- Presses a compact disc onto its turntable from the label side and turns with it, at up to 580 rpm.
- Datum: the disc's label face; distances run away from the disc.
- Disc: hole 15 mm, clamping zone 26 to 33 mm diameter.
- The turntable's cone comes through the hole and stands at 0.6 mm, 12 mm wide at its top.
- A steel stud is pressed in: 3 mm shank with a fine straight knurl, whose crests stand 0.02 mm a side higher; head 8 mm across. The head's back must rest at 1.65 mm, so that a magnet in the turntable pulls it with about 1.6 N.
- A steel arm lifts the part by the stud. In play the arm's near face is at 3.65 mm and must stay 0.5 mm clear.
- It must not mark discs. -20 to +70 °C.
- Quantity: 500,000 a year.

The part touches printed discs, so I choose acetal, which is smooth and tough, and mould it with the gate on the rim, away from the gripping face.

It is a shallow cup 29 mm across. Only a ring from 26 to 29 mm bears on the disc, inside the clamping zone; the face next to it stands back 0.3 mm. The middle is sunk to 1.65 mm. That gives the stud's head its seat and leaves about 1 mm over the turntable's cone.

The floor of the cup is 1.2 mm thick. A small boss behind it lengthens the stud's bore to 1.5 mm and ends at 3.15 mm, exactly 0.5 mm from the arm. Everything further out lies lower, so the rim has about 2 mm of air behind it. The bore is 2.98 mm, a 0.02 mm press on the shank and 0.06 mm over the knurl's crests. The press needs the knurl: the magnet draws the stud out of its bore, and at 70 °C the acetal's growth takes back about 0.015 mm.

The part in CadQuery (millimetres):

```python
"""Clamper. It turns about z. The disc's label face lies at z = -14.2, and distances away from the disc run towards -z."""

import cadquery as cq

PRESS = 0.02
DISC_T = 1.2
PLAY_Z = -13
TABLE_D = 29
CONE_Z = PLAY_Z - 1.8
CLAMP_Z = -17.85

STUD_D, STUD_FLOAT = 3, 0.5  # in play the clamper turns this far clear of the arm on all sides
KEEPER_Z, KEEPER_T, CLAMPER_FACE = CONE_Z - 0.35, 0.7, PLAY_Z - DISC_T  # across this gap the magnet clamps with 1.6 N

web, bore = KEEPER_Z - KEEPER_T, (STUD_D - PRESS) / 2
clamper = (
    cq.Workplane("XZ")
    .polyline([
        (bore, web),
        (7.4, web),
        (8.6, CLAMPER_FACE - 0.3),
        (12.7, CLAMPER_FACE - 0.3),
        (13, CLAMPER_FACE),
        (TABLE_D / 2, CLAMPER_FACE),
        (TABLE_D / 2, CLAMPER_FACE - 1.6),
        (9.3, CLAMPER_FACE - 1.6),
        (8.3, web - 1.2),
        (3.4, web - 1.2),
        (3.1, CLAMP_Z + STUD_FLOAT),
        (bore, CLAMP_Z + STUD_FLOAT),
    ])
    .close()
    .revolve(360, (0, 0, 0), (0, 1, 0))
)

result = clamper
```
